- Holds a robot's track wheels beside its hull; one for each side.
- Datum: front lower wheel's axle, x to the rear, z up, in mm.
- Further axles: (180, 0), (360, 0), (540, 0) and (415, 226). Each has a pilot 16 across and 7 long, with an M12 thread in it.
- Idler axle at (−90, 123), sliding 10 forward and 25 back. Its nut's neck is 11.7 wide, 18 long and 7 high.
- Hull pads with M10 threads: (−55, 166), (−35, 96), (85, 24.5), (180, 42), (360, 42), (540, 42), (190, 198), (475, 193), (585, 144).
- Guard posts, M10: (175, 80), (400, 66), (580, 108).
- The idler's jack, a block 20 long and 48 high, has M6 threads at (−7, 107) and (−7, 139). Its screw runs 8 off the frame toward the idler and needs a spanner.
- The final drive fills a 74 radius round (670.5, 55).
- Loads 80 out from the plate's middle: 2,400 N on the idler, 1,600 N on a road wheel.
- Wet grit; low mass. 240 a year.

Everything bolts to one plane, so the frame is a flat plate, laser-cut, drilled and anodised. Through holes let the same plate serve left and right.

The wheels overhang it. The idler alone puts 2,400 N × 0.08 m = 192 N m into the plate beside its slot. I estimate about 270 MPa there, still to be tested. That would use up 6061, which yields near 275 MPa, so the plate is 7075-T6. Its 8 mm thickness also takes the 7 mm pilots and nut neck with 1 mm left.

The slot is 55 x 12.3 mm: 35 mm of travel, 18 mm of nut and 2 mm spare. Axle holes are 16.3 mm, 0.3 mm over the pilots, so the pilots only place the axles and the clamp of their M12 bolts carries the wheel loads. At a friction of 0.15, 1,600 N needs 11 kN of clamp; a stainless M12 of class 70 gives over 20 kN, if it is tightened in full.

Three windows with 14 mm corners take out weight. The front one begins right behind the jack, which gives a spanner room round its nut and screw head. The rear edge stops 7.5 mm short of the final drive.

The part in build123d (millimetres):

```python
"""Track frame. The front lower wheel's axle, the brief's datum, lies at (-385, 82) here; x runs to the rear, and y is the brief's z."""

import math
from build123d import *

ROLLER_AT = (30, 308)
IDLER_AT = (-475, 205)
IDLER_TRAVEL = (10, 25)
IDLER_SLOT, IDLER_NUT = 12.3, (18, 7)
ROAD_Z = 82
ROAD_PITCH = 180
FRONT_WHEEL_AT = (-385, ROAD_Z)
ROAD_WHEELS = [(FRONT_WHEEL_AT[0] + k * ROAD_PITCH, ROAD_Z) for k in (1, 2, 3)]
FRAME_T = 8
PILOT_D = 16
POSTS = [(-210, 162), (15, 148), (195, 190)]
CROSS_TUBES = [(-440, 248), (-420, 178), (-300, 106.5)]
FRAME_BOLTS = CROSS_TUBES + [(x, 124) for x, _ in ROAD_WHEELS] + [(-195, 280), (90, 275), (200, 226)]
JACK_X = -392
JACK_BLOCK = (20, 48, 15)
JACK_SCREWS = 32
DOWN = (Align.CENTER, Align.CENTER, Align.MAX)


def grid(size, centre=(0, 0)):
    return [(centre[0] + i * size[0] / 2, centre[1] + j * size[1] / 2) for i in (-1, 1)[: 1 + bool(size[0])] for j in (-1, 1)[: 1 + bool(size[1])]]


def spots(points, z=0, frame=Location()):
    return [frame * Pos(*p, z) for p in points]


def outline(points, plane=Plane.XY):
    """A closed figure. A third number rounds that corner, or chamfers it if negative."""
    corners = []
    for before, point, after in zip(points[-1:] + points[:-1], points, points[1:] + points[:1]):
        at, size = Vector(point[:2]), point[2] if len(point) > 2 else 0
        back, ahead = (Vector(before[:2]) - at).normalized(), (Vector(after[:2]) - at).normalized()
        half = math.radians(back.get_angle(ahead)) / 2
        leg = size / math.tan(half) if size > 0 else -size
        crown = at + (back + ahead).normalized() * (size / math.sin(half) - size) if size > 0 else None
        corners.append((at + back * leg, crown, at + ahead * leg))
    with BuildSketch(plane) as sketch:
        with BuildLine():
            for (start, crown, end), following in zip(corners, corners[1:] + corners[:1]):
                if crown is not None:
                    ThreePointArc(start, crown, end)
                elif start != end:
                    Line(start, end)
                if (following[0] - end).length > 1e-6:
                    Line(end, following[0])
        make_face()
    return sketch.sketch


def holes(d, depth, places):
    """Drills the part being built; each place stands on the face, its z pointing out."""
    with Locations(*places):
        Cylinder(d / 2, depth, align=DOWN, mode=Mode.SUBTRACT)


edge = [(-535, 160, 40), (-535, 255, 40), (-440, 278, 60), (35, 342, 50), (232, 240, 15), (204, 150, 30), (204, 52, 25), (-412, 44, 25), (-445, 120, 40)]
jack = JACK_X + JACK_BLOCK[0] / 2  # the first window gives a spanner room round the jack's nut and head
windows = [[(jack, 186), (-350, 165), (-235, 165), (-235, 248), (jack, 225)], [(-170, 160), (-50, 160), (-50, 275), (-170, 255)], [(10, 170), (160, 170), (160, 222), (10, 262)]]
with BuildPart() as frame:
    extrude(outline(edge), amount=FRAME_T)
    for window in windows:
        extrude(outline([(*p, 14) for p in window]), amount=FRAME_T, mode=Mode.SUBTRACT)
    with BuildSketch():
        with Locations((IDLER_AT[0] + (IDLER_TRAVEL[1] - IDLER_TRAVEL[0]) / 2, IDLER_AT[1])):
            RectangleRounded(sum(IDLER_TRAVEL) + IDLER_NUT[0] + 2, IDLER_SLOT, 2)
    extrude(amount=FRAME_T, mode=Mode.SUBTRACT)
    holes(PILOT_D + 0.3, FRAME_T, spots([ROLLER_AT, FRONT_WHEEL_AT, *ROAD_WHEELS], FRAME_T))
    holes(11, FRAME_T, spots(FRAME_BOLTS + POSTS, FRAME_T))
    holes(6.6, FRAME_T, spots(grid((0, JACK_SCREWS), (JACK_X, IDLER_AT[1])), FRAME_T))

result = frame.part
```
